- Carries the type and rating data on the front of a welding robot's turning frame, readable for the robot's whole life.
- It lies in a milled recess in painted cast iron, 58 mm wide and 92 mm high, with 5 mm corner radii. Datum: the recess's centre.
- Four M3 threads in the recess floor, at ±23 mm across and ±40 mm up.
- No load but wiping and the odd scrape.
- Workshop air with grinding dust and some spatter.
- Needed: 1,000 a year.

A plate that gets scraped must not rust under its lettering, so it is aluminium 5052-H32, laser-cut and painted. It carries no load. At 1 mm it is stiff enough to lie flat between screws 80 mm apart.

The outline is 56 × 90 mm, which leaves 1 mm all round in the recess. The corners are R4 inside the recess's R5, so the gap stays even there too. The four holes are 3.4 mm for M3 screws. The plate can shift only 0.2 mm on them, so it never touches the recess wall. Each hole's centre is 5 mm from both edges, which leaves 3.3 mm of metal outside it.

The type and rating data stand in capitals 3 mm high, laser-engraved after painting, through the paint and 0.1 mm into the aluminium. Lettering printed on the paint would go with the first deep scrape. The model has the lines that are the same on every plate: type, load, reach, mass and motor voltage. The laser adds the rest in the same run: each robot's serial number and year after their headings, and the maker's name and address in the room for five lines above.

The model, in CadQuery:

```python
"""Rating plate."""

import cadquery as cq

CLEAR = {3: 3.4, 4: 4.5, 5: 5.5, 6: 6.6, 8: 9, 10: 11, 16: 18}  # clearance holes, ISO 273 medium but for M16, where that is 17.5

RATING_W = 56
RATING_H = 90
RATING_T = 1
LETTER_H, LETTER_DEPTH, LINE_PITCH = 3, 0.1, 5  # engraved after painting; the depth is in the aluminium
LETTERS_AT = (-24, 10)  # upper left of the first line; the maker's name and address go above it
LETTERS = ["ARC WELDING ROBOT", "SIX AXES", "LOAD 4 kg", "REACH 1.5 m", "MASS 268 kg", "WITH PEDESTAL", "MOTORS 3 PH 230 V",
           "SERIAL No", "YEAR"]  # the laser fills in the last two for each robot


def make_rating_plate():
    size = 10 * LETTER_H / cq.Compound.makeText("H", 10, 1).BoundingBox().ylen  # a font's size is more than the height of its capitals
    plate = (
        cq.Workplane("XY")
        .box(RATING_W, RATING_H, RATING_T, centered=(True, True, False))
        .edges("|Z")
        .fillet(4)
        .faces(">Z")
        .workplane()
        .rarray(RATING_W - 10, RATING_H - 10, 2, 2)
        .hole(CLEAR[3])
    )
    for k, line in enumerate(LETTERS):
        text = cq.Compound.makeText(line, size, LETTER_DEPTH)
        box = text.BoundingBox()
        x, y = LETTERS_AT[0], LETTERS_AT[1] - k * LINE_PITCH
        plate = plate.cut(text.translate(cq.Vector(x - box.xmin, y - box.ymax, RATING_T - LETTER_DEPTH)))
    return plate


result = make_rating_plate()
```
